- Ties together the two legs of a conveyor's upright lifting frame at mid-height, between two sets of diagonal braces.
- Datum: the wheel axle's axis and the frame's middle line.
- Legs: 50 mm square tubes. At 790 mm from the axle, where the bar's axis lies, their inner faces are 508 mm from the middle. They lean 11.2° inward, away from the axle. The bar joins both.
- Room on the legs: the lower braces end 762 mm from the axle, and the upper brace starts at 812 mm. The joints need room too.
- Load: if the machine is dragged sideways, its tyres grip with at most 0.7 × 9.4 = 6.6 kN. Allow half of that along the bar.
- Outdoor use in dust and light rain.
- 300 a year.

Room, not strength, sets this bar's size. Between the braces there are 50 mm on the leg, and a 50 mm tube would leave nothing for weld. A 40 mm square tube leaves 8 mm toward the lower braces and 2.5 mm toward the upper one. It is also narrower than the leg, so a fillet weld fits along each side of it.

The load is small: 3.3 kN over the 359 mm² of a 2.5 mm wall is 9 MPa. S235 is plenty, and a stronger steel would bring nothing. At just over 1 m long the tube is also far from buckling, as Euler's load is above 150 kN.

The bar is 1,016 mm long on its axis. Both ends are mitred 11.2° to lie flat on the leaning legs, which makes the edge toward the axle 16 mm longer than the other. A saw does all of this, so 300 a year need no tooling beyond the welding jig.

The part in FreeCAD (millimetres):

```python
"""Middle bar. The origin lies on its axis, at one leg's inner face.

y runs along the bar to the other leg, and x points away from the wheel axle.
The axle's axis is thus at x = -790, and the frame's middle line at y = 508.
"""

import math
import FreeCAD as App
import Part
from FreeCAD import Vector

BAR = 40
BAR_T = 2.5
SLEEVE_L = 64
LEG = 50
LOW_AXLE_X = 625
UPRIGHT_L, UPRIGHT_TOP_X = 1500, 402
UPRIGHT_AXLE_X = LOW_AXLE_X + SLEEVE_L + 1
UPRIGHT_BAR_US = (230, 790)
HEAD_BELOW = 45


def sin(angle):
    return math.sin(math.radians(angle))


def tan(angle):
    return math.tan(math.radians(angle))


def heading(start, end):
    return math.degrees(math.atan2(end[1] - start[1], end[0] - start[0]))


def rounded_bar(width, height, radius, start_y, length):
    """A solid bar along y with its long edges rounded."""
    bar = Part.makeBox(width, length, height, Vector(-width / 2, start_y, -height / 2))
    long_edges = [e for e in bar.Edges if e.BoundBox.YLength > length / 2]
    return bar.makeFillet(radius, long_edges)


def member(start, end, start_cut, end_cut, size=BAR, height=BAR, wall=BAR_T):
    """A box tube along y, as long as from start to end and mitred to lines of those headings."""
    length, turn = math.dist(start, end), heading(start, end) - 90
    first, last = size * tan(start_cut - turn), size * tan(end_cut - turn)
    outer = rounded_bar(size, height, 2 * wall, -2 * size, length + 4 * size)
    inner = rounded_bar(size - 2 * wall, height - 2 * wall, wall, -2 * size, length + 4 * size)
    points = [(-size, -first), (size, first), (size, length + last), (-size, length - last)]
    outline = Part.makePolygon([Vector(x, y, -size) for x, y in [*points, points[0]]])
    mitred = Part.Face(outline).extrude(Vector(0, 0, 2 * size))
    return outer.cut(inner).common(mitred)


UPRIGHT_LEG = ((UPRIGHT_AXLE_X, 0), (UPRIGHT_TOP_X, UPRIGHT_L - HEAD_BELOW))


def on_leg(leg, u, side=1, inset=LEG / 2):
    """The point at u on a leg's inner face, or on its middle line."""
    (x0, _), (x1, length) = leg
    return (side * (x0 + (x1 - x0) * u / length - inset / sin(heading(*leg))), u)


def between_legs(leg, right_u, left_u):
    return on_leg(leg, right_u), on_leg(leg, left_u, -1), heading(*leg), 180 - heading(*leg)


result = member(*between_legs(UPRIGHT_LEG, UPRIGHT_BAR_US[1], UPRIGHT_BAR_US[1]))
Part.show(result)
```
